Please design the shaft that turns a hand lever's swing into the lift of a rod lock. Datum: the middle of the lock, inboard positive.

**Housing:** faces at ±20 mm. A 14 mm bush lies from 8 to 20 mm and a 10 mm bush from −20 to −8 mm. The shaft goes in from inboard.

**Lock:** 12 mm thick, in a 12.6 mm channel. The top edge of its window must rise at least 2.8 mm in 115° of turn. It resists with up to 2.5 kN, most at the start.

**Lever:** a 10 mm round bar across the axis at 40 mm, fixed by an M6 set screw. It starts 11° above level and swings up. Its return spring has a 22 mm inside diameter.

**Stop:** a 5 mm pin at 12.5 mm radius stands 2.5 mm out of the inboard face, 34.3° below the lever at rest.

A 21 mm washer with an M5 screw closes the outboard end. Nothing may pass 52 mm inboard. The same part must fit left and right arms. Damp, salty; 6,000 a year.

An eccentric gives the most force near its dead centre, which is where the lock resists most. Its throw is 2 mm and stands square to the lever. Starting 11° from dead centre, 115° of turn raises the lock by 3.1 mm.

The eccentric is 9.5 mm across. It reaches 6.75 mm from the axis, less than the 6.95 mm radius of the journal behind it, so the finished shaft slides in through the 14 mm bush. A 9.9 mm stub runs in the other bush and is tapped M5.

Against the inboard face is a 28 mm flange with a curved notch. The stop pin stands in the notch, and its end limits the lever. An 18.5 mm collar carries the spring, and a 16 mm hub holds the lever, with the set screw in its end.

Notch and eccentric point the same way and the lever's hole goes right through, so one part fits both arms. It is stainless 420, turned, milled and hardened against wear.

The model, in OpenSCAD:

```openscad
// Cam. Along z, inboard end up. The eccentric and the notch for the stop pin lie toward -x and the lever's hole across, so that one cam serves both arms.

$fn = 96;
eps = 0.001;

HOUSING_W = 40;
CHANNEL_W = 12.6;
CAM_D = 14;
STUB_D = 10;
ECCENTRIC_D = 9.5;
THROW = 2;
CAM_PLAY = 0.1;
STUB_THREAD = 8.5;
CAM_FLANGE = 28;
CAM_FLANGE_T = 2.5;
NOTCH_R = 12.5;
NOTCH_W = 6;
NOTCH_HALF = 57;
CAM_COLLAR = 18.5;
COLLAR_Y = 34;
HUB_D = 16;
HUB_Y = 51;
LEVER_D = 10;
LEVER_Y = 40;

CAM_END = HOUSING_W / 2 + 0.25;
CAM_NECK = CHANNEL_W / 2 - 0.15;
HUB = [
    [CAM_FLANGE / 2, CAM_END],
    [CAM_FLANGE / 2, CAM_END + CAM_FLANGE_T],
    [CAM_COLLAR / 2, CAM_END + CAM_FLANGE_T],
    [CAM_COLLAR / 2, COLLAR_Y],
    [HUB_D / 2, COLLAR_Y],
    [HUB_D / 2, HUB_Y - 1],
    [HUB_D / 2 - 1, HUB_Y]
];

// The point at a radius and an angle in degrees.
function polar(radius, angle) = radius * [cos(angle), sin(angle)];

// Points along an arc, without its last one, so that arcs can be chained.
function arc(centre, radius, from, to, steps = $fn / 2) =
    [for (i = [0 : steps - 1]) centre + polar(radius, from + (to - from) * i / steps)];

module body() {
    rotate_extrude()
        polygon(concat(
            [[0, CAM_NECK], [(CAM_D - CAM_PLAY) / 2, CAM_NECK], [(CAM_D - CAM_PLAY) / 2, CAM_END]],
            HUB,
            [[0, HUB_Y]]
        ));
}

module notch() {
    inner = NOTCH_R - NOTCH_W / 2;
    outer = NOTCH_R + NOTCH_W / 2;
    start = 180 - NOTCH_HALF;
    end = 180 + NOTCH_HALF;

    translate([0, 0, CAM_END - eps])
        linear_extrude(CAM_FLANGE_T + 2 * eps)
            polygon(concat(
                arc([0, 0], inner, start, end),
                arc(polar(NOTCH_R, end), NOTCH_W / 2, end + 180, end),
                arc([0, 0], outer, end, start),
                arc(polar(NOTCH_R, start), NOTCH_W / 2, start, start - 180)
            ));
}

module eccentric() {
    translate([-THROW, 0, -CAM_NECK])
        cylinder(d = ECCENTRIC_D, h = 2 * CAM_NECK + eps);
}

module stub() {
    translate([0, 0, -CAM_END])
        cylinder(d = STUB_D - CAM_PLAY, h = CAM_END - CAM_NECK + eps);
}

module thread() {
    translate([0, 0, -CAM_END - eps]) {
        cylinder(d = 5, h = STUB_THREAD + eps);
        cylinder(d = 4.2, h = STUB_THREAD + 1.5 + eps);
    }
}

module lever() {
    translate([0, 0, LEVER_Y])
        rotate([90, 0, 0])
            cylinder(d = LEVER_D + 0.1, h = 2 * HUB_D, center = true);
}

module bore() {
    translate([0, 0, LEVER_Y])
        cylinder(d = 6, h = HUB_Y - LEVER_Y + eps);
}

difference() {
    union() {
        body();
        eccentric();
        stub();
    }
    notch();
    thread();
    lever();
    bore();
}
```
